A removable guard under a dredging robot protects its oil cooler from stones, and hangs from this part at each corner. Above is a frame cross member, a square steel tube 60 mm wide. The guard's side runner is 5 mm thick, with its inner face 130 mm from the robot's centreline and an 11 mm hole 24 mm below the cross member. If the robot grounds on one end of the guard, 3.8 kN pushes up at each corner there. The guard comes off for cleaning, with access from the side only. Eighty are needed a year.

Nobody can reach a nut behind the runner, so the thread has to be in the lug itself. That sets its thickness: 10 mm gives an M10 bolt one diameter of thread.

It is a plain rectangle of S235, 44 × 42 mm, cut by laser and welded by its 44 mm edge under the cross member. The width leaves 8 mm of tube on each side for the weld. The hole is tapped after welding, so that spatter doesn't spoil it.

The runner lies against the outer face, and its load acts 7.5 mm from the lug's middle. That bends the root with 3.8 kN × 7.5 mm = 29 N m, or about 45 MPa over 38 × 10 mm, which is what meets the tube between the 3 mm corner radii. There are 18 mm of plate below the hole's centre.

The part in FreeCAD (millimetres):

```python
"""Skid lug, drawn lying flat, with the origin midway along its width and height; the edge at +Y is the top, welded under the cross member."""

import FreeCAD as App
import Part
from FreeCAD import Vector

FRAME_L = 1400
TUBE = 60
RAIL_Z = 270
HALF = TUBE / 2
FRONT_X = FRAME_L - HALF
CROSS_X = (280, 670, 900, FRONT_X)
SKID_BOLTS, SKID_LUG = [(x, RAIL_Z - 24) for x in CROSS_X[:3:2]], (44, 42, 10)
SKID_LUG_HOLE = (0, SKID_BOLTS[0][1] - RAIL_Z + SKID_LUG[1] / 2)
size = SKID_LUG
radius = 3
holes = [SKID_LUG_HOLE]
d = 10

piece = Part.makeBox(size[0], size[1], size[2], Vector(-size[0] / 2, -size[1] / 2, 0))
corners = [e for e in piece.Edges if e.BoundBox.ZLength > size[2] / 2]
piece = piece.makeFillet(radius, corners)
for x, y in holes:
    piece = piece.cut(Part.makeCylinder(d / 2, size[2] + 2, Vector(x, y, -1)))

result = piece
Part.show(result)
```
